In a child's construction robot, wheels and tail fins sit on plastic cross axles. Something small must fill the gaps along these axles and stop things from sliding.

- Axle: a cross, 4.75 mm over the arm tips, arms 1.83 mm thick.
- Tightest gap: 4.2 mm along the axle, between the flat faces of a beam and a fin.
- The next hole of the 8 mm grid must stay usable, so keep within 4 mm of the axle's centre.
- A turning wheel pushes it along the axle with up to 0.6 N. It must not creep.
- Children push it on and pull it off by hand, from either end, many times. Aim for less than 10 N.
- Indoor use; 800,000 a year.

The gap is 4.2 mm, so the bush is 3.9 mm long and never jams between its neighbours. It is 7.4 mm across, inside the 4 mm radius, which leaves 1.3 mm of wall outside the gripping arms.

The grip comes from the hole. One pair of arms is held at 4.72 mm, 0.03 under the axle. The other pair has 4.85 mm and the slots are 1.88 mm wide, so the ring can spring oval without pinching the arms' flanks. I expect 5 to 9 N to push it on, well above the wheel's 0.6 N.

At 800,000 a year it is moulded in ABS, in a plain two-plate tool with the hole along the pull. The grip lies on a straight land 2.4 mm long in the middle, and the hole widens from there to both mouths. That gives the cores their draft, and either end can go on first.

The part in FreeCAD (millimetres):

```python
"""Half bush."""

import math
import FreeCAD as App
import Part
from FreeCAD import Vector

PITCH = 8
BEAM_W, BEAM_T = 7.4, 7.8
FACE_GAP = (PITCH - BEAM_T) / 2
CROSS_D, CROSS_TIGHT_D, CROSS_ARM, CROSS_LAND = 4.85, 4.72, 1.88, 2.4  # one pair of arms grips by its tips; the other pair and all flanks stand clear, so that the wall can spring oval
LEAD_IN = 0.3
FINE_DRAFT = 0.6


def face(points):
    """A flat face in the YZ plane through (y, z)."""
    corners = [Vector(0, y, z) for y, z in points]
    return Part.Face(Part.makePolygon(corners + corners[:1]))


def turned(points):
    """A solid of revolution about Z through (radius, z)."""
    return face(points).revolve(Vector(0, 0, 0), Vector(0, 0, 1), 360)


def drafted(half, length):
    """One side of the hole as (distance from the axis, z): straight on the land, widening toward each mouth."""
    land, end = CROSS_LAND / 2, length / 2 + FACE_GAP
    wide = half + (end - land) * math.tan(math.radians(FINE_DRAFT))
    return [(wide, -end), (half, -land), (half, land), (wide, end)]


def bar(d, arm, length):
    """A bar along X with round tips, d across."""
    side = drafted(arm / 2, length)
    flanks = face(side + [(-y, z) for y, z in reversed(side)])
    flanks.translate(Vector(-d, 0, 0))
    end = length / 2 + FACE_GAP
    tips = turned([(0, -end)] + drafted(d / 2, length) + [(0, end)])
    return flanks.extrude(Vector(2 * d, 0, 0)).common(tips)


def cross_hole(length=BEAM_T, tight=CROSS_TIGHT_D):
    """Kit axle hole along Z, with a lead-in at each mouth: it grips on a straight land in its middle and widens toward each mouth."""
    along_x = bar(CROSS_D, CROSS_ARM, length)
    along_y = bar(tight, CROSS_ARM, length).rotated(Vector(0, 0, 0), Vector(0, 0, 1), 90)
    hole = along_x.fuse(along_y)
    for way in (-1, 1):
        hole = hole.fuse(Part.makeCone(CROSS_ARM * 0.68, CROSS_ARM * 0.68 + LEAD_IN + FACE_GAP, LEAD_IN + FACE_GAP,
                                       Vector(0, 0, way * (length / 2 - LEAD_IN)), Vector(0, 0, way)))
    return hole.removeSplitter()


length = BEAM_T / 2

upper = [(BEAM_W / 2 - 0.05, length / 2 - LEAD_IN), (BEAM_W / 2 - LEAD_IN, length / 2), (0, length / 2)]
lower = [(r, -z) for r, z in reversed(upper)]
part = turned(lower + [(BEAM_W / 2, 0)] + upper)

result = part.cut(cross_hole(length)).removeSplitter()
Part.show(result)
```
